When power fails, a pin rises and catches this wheel on a robot joint's motor shaft. The shaft then slips to a stop inside it. Datum: the shaft's axis and the wheel's lower face.

- Shaft: 24 mm, up to 3,030 rpm.
- Friction linings, 25 mm inside and 34 mm outside, press on both faces with 150 N.
- The pin's round head is 14 mm across, centred 43.5 mm from the axis. Down, it lies 1.1 mm below the wheel; raised, it reaches 1.9 mm above the wheel's lower face.
- A 2 mm rod always stands 44.5 mm from the axis and must never be touched.
- The pin must catch within 130° of shaft turn.
- The wheel itself stops at once and must survive that unbent.
- It runs dry.
- 7,500 a year.

The hard part is the wheel's own energy, since only the shaft can slip. So it is light, and its teeth work as springs.

It is 1.5 mm thick, which the raised head covers fully. Three teeth give a catch within 120°; more would only add inertia. They end at a radius of 43 mm, 0.5 mm short of the rod, and overlap the pin's head by 6.5 mm.

Each tooth tapers from about 11 mm at the hub to 3 mm at the tip and runs into the hub with an 18 mm radius, which spreads the bending. From full speed the wheel carries about 0.35 J. I estimate 1,100 MPa in tooth and hub, still to be tested. Hardened 42CrMo4 yields at about 1,700 MPa.

One weak spot remains. At full speed a tooth passes every 6.6 ms, and the pin takes about 3 ms to rise through the wheel's thickness, so a tooth may strike a head that is only partly up. With less than about 1.1 mm of bite, the contact pressure passes first yield and dents the flank. The test must include such strikes.

The hub is 36 mm across, so it carries the whole lining. Its bore has 0.2 mm of play on the shaft. The flat outline is blanked, then hardened, and both faces are ground for the linings.

The model, in build123d:

```python
"""Large brake wheel. Its teeth pass the solenoid's rod, and strike the pin's head once that has risen. They are tapered springs that take the wheel's own energy.
From 3030 rpm: 0.35 J, 1.8 kN, 1100 MPa in tooth and hub against a yield of 1700; the head, fully up, meets the straight flank, with 2500 MPa against first yield at 2900."""

from build123d import *

BAND_LAP = 1.2
BAND_PLAY = 0.1
SEAL_W = 4
PRELOAD_H = 0.6
SETTING_T = 0.8
SHIELD_T = 1
WHEEL_T = 1.5
WHEEL_GAP = 1.1
SHIM_T = 0.5
LINING_T = 0.5
STACK_PLAY = 0.1
PIN_HEAD = 3
VENT_D = 3
VENT_LAP = 0.25
HEAD_L = 12
HEAD_H = 3
HEAD_GAP = 0.5
HEAD_LAP = 4
HUB_H = 6
HUB_STEP = 0.4
GUARD_GAP = 0.6
STANDOFF = 8
BOARD_T = 1.6
WIRE_PLATE_T = 1
PLUG_KINDS = {"port bus": "Bus", "shaft bus": "Bus", "motor encoder": "Signal", "output encoder": "Signal", "brake": "Brake"}


class Module:
    """Levels that follow from a module's sizes."""

    def __init__(self):
        self.seat_z = self.gear_z + self.gear_h
        self.floor_z = self.seat_z + self.bulkhead
        self.shoulder_z = self.rear_z + self.bearing_w + PRELOAD_H
        self.nose_z = self.rear_z - 0.5 - SEAL_W
        self.sleeve_z = self.stator_z + self.stack + 0.5
        self.deck_z = self.sleeve_z + self.end_turn
        self.clip_z = self.sleeve_z + 2
        self.wave_z = self.clip_z + self.clip_t + SETTING_T
        self.wheel_z = self.deck_z + PIN_HEAD + WHEEL_GAP
        self.shield_z = self.wheel_z - LINING_T - SHIM_T - SHIELD_T
        self.flat_z = self.shield_z + SHIELD_T / 2
        self.top_clip_z = self.wheel_z + WHEEL_T + LINING_T + SHIM_T
        self.ring_z = self.top_clip_z + self.clip_t + self.clip_land
        self.shaft_top = self.plate_z - HEAD_H - HEAD_GAP
        self.plate_top = self.plate_z + self.plate_t
        self.disc_z = self.plate_top + HEAD_H + HEAD_GAP
        self.board_z = self.plate_top + STANDOFF
        self.board_top = self.board_z + BOARD_T
        self.wire_plate_z = self.board_top + STANDOFF
        self.cap_boss_z = self.wire_plate_z + WIRE_PLATE_T + self.top_standoff
        self.head_r = self.ring_r - HEAD_LAP + HEAD_L / 2
        self.hub_r = self.bush_r - HUB_STEP
        self.guard_r = self.tooth_r + GUARD_GAP
        self.tube_bore, self.tube_top = self.tube_r - self.tube_wall, self.disc_z + HUB_H
        self.band_r = self.r - self.slide_t - self.band_t
        self.band_z = self.rim_t - BAND_LAP + BAND_PLAY
        self.band_w = self.foot_z + BAND_LAP - BAND_PLAY - self.band_z
        self.vent_r = self.pin_r + (self.pin_d + VENT_D) / 2 - VENT_LAP
        self.port = Plane((self.port_x, 0, self.port_z), (0, 0, 1), (1, 0, 0)).location


class Large(Module):
    name = "Large"
    r, port_z, port_x, foot_z, blend = 59, 70, 66, 8.5, 6
    rim_z, rim_slope, top_z, cap_taper, cap_edge, crown = 109, 23, 145, 2.5, 12, 2
    post_r, posts, dowel_posts = 50, (45, 135, 225, 315), (90, 240)
    rim_t, screw, bolt_r, bolt_length, twist, align_angle = 4, 4, 51.5, 12, 11, 90
    bolts = [group + 30 * k for group in (0, 180) for k in range(-2, 3)]
    slide_t, band_t, band_stretch = 0.8, 1.4, 0.7
    # The inside: size 25 gear, 76 mm motor, 6805 bearings
    wall, bulkhead, pilot_r, neck_r, hub_z, port_floor_r, port_deep, window_r = 3.2, 4.5, 47, 45, -12, 58, 27, 16
    gear_z, gear_h, gear_r, spline_r, spline_h, mesh_r, race_r, roller, brim_t, ring_h = 8, 34, 55, 42.5, 10, 31.4, 44.5, 3, 3.3, 22
    gear_bolt_r, gear_bolts, output_bolt_r, output_bolts, gear_screw, oring, brim_oring = 51, 12, 38.5, 12, 30, (66, 1.5), (92, 1.5)
    bearing, journal_r, bearing_r, bearing_w, inner_ring_r, seal_r, rear_z = 6805, 12.5, 18.5, 7, 14.4, 14, 37.5
    bore_r, cam_r, rotor_seat_r, ring_seat_r, groove_r, clip_t, tube_r, tube_wall = 9.5, 15, 12, 11, 11.45, 1.2, 9, 1.5
    stator_r, stator_z, stack, end_turn, rotor_r, sleeve_r = 38, 53.5, 20, 5, 21.5, 41.5
    pin_r, solenoid_r, pin_angle, plate_z, plate_t, plate_r, ring_r = 43.5, 44.5, 180, 96, 4, 54.2, 22
    lining_r, wave_r, wave_t, wave_newtons, clip_land = 17, 15.5, 0.5, 150, 2
    pin_d, pin_shank, pin_head_d, pin_boss = 6, 18, 14, 10
    teeth, wheel_hub_r, tooth_r, tooth_root, tooth_tip, tooth_blend = 3, 18, 43, 11, 3, 18
    way_r, way_w, wire_d, lane, phase_d, heat_at, top_standoff, bush_r = 48, 13, 2.4, 2.5, 2, (30, 298), 12, 9
    plugs = {"port": (32, 0), "port bus": (25, 0), "shaft": (25, 180), "shaft bus": (18, 180), "wrist": (33, 180), "motor": (34, 270),
             "motor encoder": (38, 110), "output encoder": (38, 72), "brake": (38, 158)}
    plug_kinds = {"port": "Power", "shaft": "Power", "wrist": "Slim", "motor": "Motor", **PLUG_KINDS}
    rated, peak, motor_nm, amps, frame = 108, 150, (1.5, 2.2), 13, 25
    grams = {"spline": 190, "inner": 400, "outer": 440, "flexspline": 110, "cam": 62, "flex bearing": 70, "stator": 560, "rotor": 170, "motor ring": 16,
             "wave washer": 3, "preload spring": 1.2}


LARGE = Large()
CUT = Mode.SUBTRACT
j = LARGE

root, tip = j.tooth_root / 2, j.tooth_tip / 2
inner = j.rotor_seat_r + 1
wide = root + (root - tip) * (j.wheel_hub_r - inner) / (j.tooth_r - j.wheel_hub_r)
with BuildPart() as wheel:
    with BuildSketch() as outline:
        Circle(j.wheel_hub_r)
        with PolarLocations(0, j.teeth):
            Polygon((inner, -wide), (j.tooth_r, -tip), (j.tooth_r, tip), (inner, wide), align=None)
        fillet(outline.vertices().sort_by_distance((0, 0, 0))[:2 * j.teeth], j.tooth_blend)
        fillet(outline.vertices().sort_by_distance((0, 0, 0))[-2 * j.teeth:], 1)
        Circle(j.rotor_seat_r + STACK_PLAY, mode=CUT)
    extrude(amount=WHEEL_T)

result = wheel.part
```
